A robot arm's foot stands on two parallel rails, which are screwed to a vehicle's deck. The design wanted is one rail. Lengths are from its middle.

- The rail lifts the foot 40 mm above the deck, to leave room for plugs below.
- Cross members of the same height stand at both ends; their facing sides are 290 mm apart.
- From above, the foot's M8 screws enter at ±60.1 mm. From below, the deck's M8 screws enter at ±125 mm. All lie on the rail's centreline.
- An 8 mm pin under the foot, 43 mm from the middle, reaches 19 mm down and must locate the foot when an arm is exchanged.
- The rail must be able to slide along until the pin enters, and only then be tightened.
- The stretched arm pulls on one screw with up to 1,500 N.
- 200 a year.

Screws from above and below, and a rail that must slide before it is tightened, call for slots. A standard 40 × 40 mm extruded profile in 6063-T6 has them on all four sides, so the rail is a sawn length of 288 mm with a single hole. Slot nuts take the M8 screws at any position.

A rail that filled the whole 290 mm between the cross members couldn't slide to meet the pin, and one sawn slightly long wouldn't even go in. At 288 mm, with the hole 43 mm from the middle, it has 1 mm at each end.

The slot's lips are the weak place. They are 4.3 mm thick, and half of 1,500 N acts on each, 4.5 mm from its root. Over a nut 22 mm long that is 750 × 4.5 / 68 = 50 MPa, before the screw's own tension.

Slots alone would let a new foot settle anywhere along them. The 8.02 mm hole in the profile's core stops that. The core begins 12.2 mm below the top, so the pin enters it by 6.8 mm.

The model, in CadQuery:

```python
"""Runner profile."""

import cadquery as cq

PIN_PLAY = 0.02  # of a dowel in its sliding hole
FOOT_DOWEL = (8, 30)
FOOT_DOWEL_Y = 43
PROFILE = 40
PROFILE_Y = 165
END_GAP = 1  # to the cross member at each end, so that the rail can slide to meet the foot's pin
SLOT = (8.2, 4.3, 20, 12.2)
CORE_FACE = PROFILE / 2 - SLOT[3]

mouth, lip, width, depth = SLOT
edge = PROFILE / 2
length = 2 * (PROFILE_Y - PROFILE / 2 - END_GAP)
end = cq.Workplane("YZ").workplane(offset=-length / 2)

# 40 x 40 with four 8 mm slots
profile = cq.Workplane("XY").box(length, PROFILE, PROFILE).edges("|X").fillet(3)
profile = profile.cut(end.circle(3.4).extrude(length))
profile = profile.cut(end.rarray(30, 30, 2, 2).rect(6, 6).extrude(length))

right = [
    (mouth / 2, edge),
    (mouth / 2, edge - lip),
    (width / 2, edge - lip),
    (width / 2, edge - lip - 2.5),
    (4.6, edge - depth),
]
left = [(-x, y) for x, y in reversed(right)]
slot = end.polyline(right + left).close().extrude(length)
for angle in range(0, 360, 90):
    profile = profile.cut(slot.rotate((0, 0, 0), (1, 0, 0), angle))

# for the foot's pin
pin_hole = (
    cq.Workplane("XY", origin=(FOOT_DOWEL_Y, 0, -CORE_FACE))
    .circle((FOOT_DOWEL[0] + PIN_PLAY) / 2)
    .extrude(2 * CORE_FACE + 1)
)
profile = profile.cut(pin_hole)

result = profile
```
